- Holds the angle sensor at the end of a camera's tilt axle, in dry air.
- Datum: tilt axis, with x along it from the camera's middle.
- Sensor: a rotary potentiometer with a body 24 mm across and 10 mm long, on the side away from the camera. Its threaded neck is M8 × 0.75 and 6 mm long, with a nut 11 mm across flats and 2.5 mm thick.
- The sensor's shaft is clamped in the axle's coupling, which ends at x 66. Sensor and axle must not strain each other.
- Base: a flat plate 22 mm behind the axis, with two clearance holes for M3 at x 83, 7 mm above and below the axis. Screws come from behind.
- Load: only the sensor's friction and its 24 g.
- 30 a year.

One face has to stand square to the axle and another flat on the plate, so a single bend in sheet makes the whole part. 5052 takes the 4 mm inside radius without cracking.

The upright leg has its near face at x 71. That leaves 5 mm to the coupling, room for the 2.5 mm nut. At 3 mm thick the leg uses half of the neck's 6 mm and leaves the rest for the nut.

The hole is 8.8 mm for an 8 mm neck. The sensor can shift 0.4 mm any way and is tightened where the axle puts it, so neither side is strained.

The foot runs 17 mm away from the camera, behind the sensor's body, which clears it by 7 mm. Its two holes are tapped M3, because a nut behind the sensor would be awkward to hold. The bracket is 26 mm wide, and the leg's free end is rounded at 12 mm.

CAD program (CadQuery, mm):

```python
"""Potentiometer bracket. The hole is wide, so that the potentiometer is tightened where the tilt shaft puts it.

The origin lies on the tilt axis at the leg's near face, 71 from the camera's middle; x points away from the camera, y to the plate, z up.
"""

import cadquery as cq

SIDES = (1, -1)  # above and below the axis
SHEET_T, BEND_R = 3, 4  # thickness, inside radius of the bend
BLOCK_R = 12
POT_BUSH_D = 8
BRACKET_FOOT, BRACKET_SCREW_AT, BRACKET_SCREW_Z = 17, 12, 7
PLATE_Y = 22

bend = SHEET_T + BEND_R

bracket = (
    cq.Workplane("XY")
    .moveTo(0, -BLOCK_R - 1)
    .lineTo(0, PLATE_Y - bend)
    .tangentArcPoint((bend, PLATE_Y), relative=False)
    .lineTo(BRACKET_FOOT, PLATE_Y)
    .lineTo(BRACKET_FOOT, PLATE_Y - SHEET_T)
    .lineTo(bend, PLATE_Y - SHEET_T)
    .tangentArcPoint((SHEET_T, PLATE_Y - bend), relative=False)
    .lineTo(SHEET_T, -BLOCK_R - 1)
    .close()
    .extrude(BLOCK_R + 1, both=True)
    .edges("|X")
    .edges("<Y")
    .fillet(BLOCK_R)
)

bracket = (
    bracket.copyWorkplane(cq.Workplane("YZ"))
    .circle((POT_BUSH_D + 0.8) / 2)
    .cutBlind(SHEET_T + 1)
    .copyWorkplane(cq.Workplane("XZ", origin=(0, PLATE_Y, 0)))
    .pushPoints([(BRACKET_SCREW_AT, s * BRACKET_SCREW_Z) for s in SIDES])
    .circle(1.5)  # M3
    .cutBlind(SHEET_T + 1)
)

result = bracket
```
